On a turning gripper carrier, this plate holds two sensor sockets and shelters the small circuit board behind them. Datum: midway between the sockets, in the face on the carrier; y up, z outward.
- Sockets: panel thread M8 × 0.5, at x = ±9, soldered to the board.
- Board: 1.6 mm thick, 37 mm wide, five-sided with its point down, fixed by M2 screws at x = ±15.5, y = 4. Solder and pins on its socket side need 2 mm of free depth over the middle 26 mm.
- Carrier: flat face with M3 threads at x = ±24, y = 8, and a round-ended opening, 9 mm wide and 15 mm high, centred on y = −8.5 for the leads.
- The carrier's legs rise on both sides along y = |x| − 34.5. A fixed housing passes at y = 13.
- Coolant spray and chips.
- Quantity: 1200 a year.

The room is a V closed at the top, so the plate has five sides: 56 mm wide, its top at y = 11.5 and its rounded point at y = −20. I mill it from 6061-T6 and anodise it black.

Its 13 mm of thickness adds up from the inside. The board rests on a ledge 6 mm deep. The middle, 26.5 mm wide, goes down to 8.2 mm for pins and solder. That leaves 4.8 mm of thread for each socket.

Round the room runs a step 2.3 mm wide and 0.8 mm deep for a gasket, with a 1.2 mm rim outside it along the top and the slopes. The M3 heads are sunk 3.2 mm. Both screws sit near the top edge, where the carrier has its threads, so the lower point presses least on its gasket; that needs a spray test. Near that point the round end of the carrier's opening also runs 0.6 mm under the gasket on both slopes, which leaves 1.7 mm of the step's width to seal.

The part in CadQuery (millimetres):

```python
"""Socket plate."""

import math
import cadquery as cq

PITCH = {2: 0.4, 3: 0.5, 4: 0.7, 5: 0.8, 6: 1.0}
CLEARANCE = {2: 2.2, 3: 3.4, 4: 4.5, 6: 6.6}
DRILL_POINT = 118
SOCKET_X = 9
SOCKET_D = 8
PLATE_WIDTH, PLATE_TOP, PLATE_APEX, PLATE_THICK, PLATE_CORNER, PLATE_TIP = 56, 11.5, -22, 13, 2, 5
PLATE_SCREWS = [(-24, 8), (24, 8)]
PLATE_SINK_D, PLATE_SINK_DEPTH = 6, 3.2
ROOM_WIDTH, ROOM_WALL, ROOM_R, ROOM_DEPTH = 38, 3.5, 3, 6  # for the board
PIN_ROOM_WIDTH, PIN_ROOM_DEPTH = 26.5, 8.2  # under all its copper, with over 1 mm to the ledge
GASKET_SEAT = 2.3
GASKET_SEAT_DEPTH = 0.8
BOARD_THREAD = 4.2
BOARD_SCREWS = [(-15.5, 4), (15.5, 4)]


def point_length(d):
    return d / 2 / math.tan(math.radians(DRILL_POINT / 2))


def core(d):
    """Tap drill of a coarse thread."""
    return round(d - PITCH[d], 2)


def tap(d, thread):
    """A tapped blind hole, drilled two pitches deeper than its thread, as a solid up from the origin."""
    r = core(d) / 2
    depth = thread + 2 * PITCH[d]
    return (
        cq.Workplane("XZ")
        .polyline([(0, 0), (d / 2, 0), (d / 2, thread), (r, thread), (r, depth), (0, depth + point_length(2 * r))])
        .close()
        .revolve(360, (0, 0, 0), (0, 1, 0))
    )


def shield(width, top, apex, corner, tip, height):
    """The socket plate's five-sided shape, with rounded corners."""
    return (
        cq.Workplane("XY")
        .polyline([(0, apex), (width / 2, apex + width / 2), (width / 2, top), (-width / 2, top), (-width / 2, apex + width / 2)])
        .close()
        .extrude(height)
        .edges("|Z and (not <Y)")
        .fillet(corner)
        .edges("<Y")
        .fillet(tip)
    )


def room(depth, grown=0.0, width=ROOM_WIDTH):
    """The board's room in the socket plate, grown all round."""
    wall = ROOM_WALL - grown
    return shield(width + 2 * grown, PLATE_TOP - wall, PLATE_APEX + wall * math.sqrt(2), ROOM_R + grown, ROOM_R + grown, depth)


plate = (
    shield(PLATE_WIDTH, PLATE_TOP, PLATE_APEX, PLATE_CORNER, PLATE_TIP, PLATE_THICK)
    .cut(room(GASKET_SEAT_DEPTH, grown=GASKET_SEAT))
    .cut(room(ROOM_DEPTH))
    .cut(room(PIN_ROOM_DEPTH, width=PIN_ROOM_WIDTH))
    .faces(">Z")
    .workplane(origin=(0, 0, PLATE_THICK))
    .pushPoints([(-SOCKET_X, 0), (SOCKET_X, 0)])
    .circle(SOCKET_D / 2)
    .cutBlind(-(PLATE_THICK - ROOM_DEPTH))  # M8 x 0.5
    .pushPoints(PLATE_SCREWS)
    .cboreHole(CLEARANCE[3], PLATE_SINK_D, PLATE_SINK_DEPTH)
)
for x, y in BOARD_SCREWS:
    plate = plate.cut(tap(2, BOARD_THREAD).translate((x, y, ROOM_DEPTH)))

result = plate
```
